Five bays in the sides of a machine base need closing, 1,500 panels a year. Each bay is an opening 810 mm long and 300 high between tubes 50 mm deep, whose outer faces are flush. Measured from the bay's middle and the frame's outer face, the upper and lower tubes each have two M5 threads, at 250 mm to either side and 25 mm deep in the bay. The threads point into the opening, and their flat heads stand 1 mm proud of the tubes. The fitter works from inside the base. The panel should sit slightly behind the frame's face and show no screws. It keeps out dust and hands and takes a knock from a knee, nothing more.

The threads point up and down into the bay, so the panel is a shallow pan whose upper and lower flanges lie against them. The screws then sit inside and the face stays plain.

It is cut by laser from 1.2 mm DC01, bent and powder coated. Between the proud heads 298 mm is left, and the pan is exactly that high, so its flanges spring onto them. Its length of 806 mm leaves 2 mm at each end for the welded frame's error.

The face lies 3 mm behind the frame's. The holes are therefore 22 mm behind the face, in flanges 34 mm deep, with 12 mm of sheet beyond their centres. They are 6 mm wide for M5, to give some play. End flanges of 15 mm stiffen the short edges. All four flanges stop 3 mm short of the corners, so that the bends do not meet.

The model, in FreeCAD:

```python
"""Side panel."""

import math
import FreeCAD as App
import Part
from FreeCAD import Vector

LENGTH = 2750
TUBE_W = 50
TUBE_H = 80
BAY_H = 300
BAY_PITCH = (LENGTH - TUBE_H) / 3
BAY_L = BAY_PITCH - TUBE_H
SHEET = 1.2
RIVET_HEAD_T = 1
PANEL_INSET, PANEL_FLANGE, PANEL_H = 3, 34, BAY_H - 2 * RIVET_HEAD_T  # the flanges spring onto the rivet nuts
SIDE_PANEL_L = BAY_L - 4
SIDE_SCREWS = (-250, 250)
SIDES = (1, -1)


def folded(line, t):
    """The section of a sheet that lies to the left of a line, bent at each corner with an inner radius of t."""
    points = [Vector(x, y, 0) for x, y in line]
    ways = [(b - a).normalize() for a, b in zip(points, points[1:])]
    normals = [Vector(-w.y, w.x, 0) for w in (ways[0], *ways, ways[-1])]
    others = [p + (a + b) * (t / (1 + a.dot(b))) for p, a, b in zip(points, normals, normals[1:])]
    bends = [(2 * t, t) if a.cross(b).z > 0 else (t, 2 * t) for a, b in zip(ways, ways[1:])]
    radii = [0, *[b[0] for b in bends], 0, 0, *[b[1] for b in bends[::-1]], 0]
    outline = points + others[::-1]
    edges, starts, stops = [], [], []
    for k, (corner, radius) in enumerate(zip(outline, radii)):
        back = (outline[k - 1] - corner).normalize()
        ahead = (outline[(k + 1) % len(outline)] - corner).normalize()
        angle = back.getAngle(ahead) / 2
        start = corner + back * (radius / math.tan(angle))
        stop = corner + ahead * (radius / math.tan(angle))
        if radius:
            middle = corner + (back + ahead).normalize() * (radius / math.sin(angle) - radius)
            edges.append(Part.Arc(start, middle, stop).toShape())
        starts.append(start)
        stops.append(stop)
    edges += [Part.makeLine(a, b) for a, b in zip(stops, starts[1:] + starts[:1])]
    return Part.Face(Part.Wire(Part.sortEdges(edges)[0]))


def panel(length):
    """A pan with its face on y = 0 and four flanges behind it."""
    half, relief = PANEL_H / 2, 2.5 * SHEET
    reach = length / 2 - relief
    long_way = folded([(PANEL_FLANGE, half), (0, half), (0, -half), (PANEL_FLANGE, -half)], SHEET)
    long_way = long_way.translated(Vector(0, 0, -reach)).extrude(Vector(0, 0, 2 * reach))
    # x, y, z of the section become y, z, x of the part
    turn = App.Placement(Vector(0, 0, 0), App.Rotation(Vector(1, 1, 1), 120))
    long_way = long_way.transformed(turn.toMatrix())
    reach = half - relief
    short_way = folded([(-length / 2, 15), (-length / 2, 0), (length / 2, 0), (length / 2, 15)], SHEET)
    short_way = short_way.translated(Vector(0, 0, -reach)).extrude(Vector(0, 0, 2 * reach))
    return long_way.fuse(short_way).removeSplitter()


def flange_holes(places):
    return [
        Part.makeCylinder(6 / 2, SHEET, Vector(x, TUBE_W / 2 - PANEL_INSET, s * (PANEL_H / 2 - SHEET)), Vector(0, 0, s))
        for s in SIDES
        for x in places
    ]


result = panel(SIDE_PANEL_L).cut(flange_holes(SIDE_SCREWS))
Part.show(result)
```
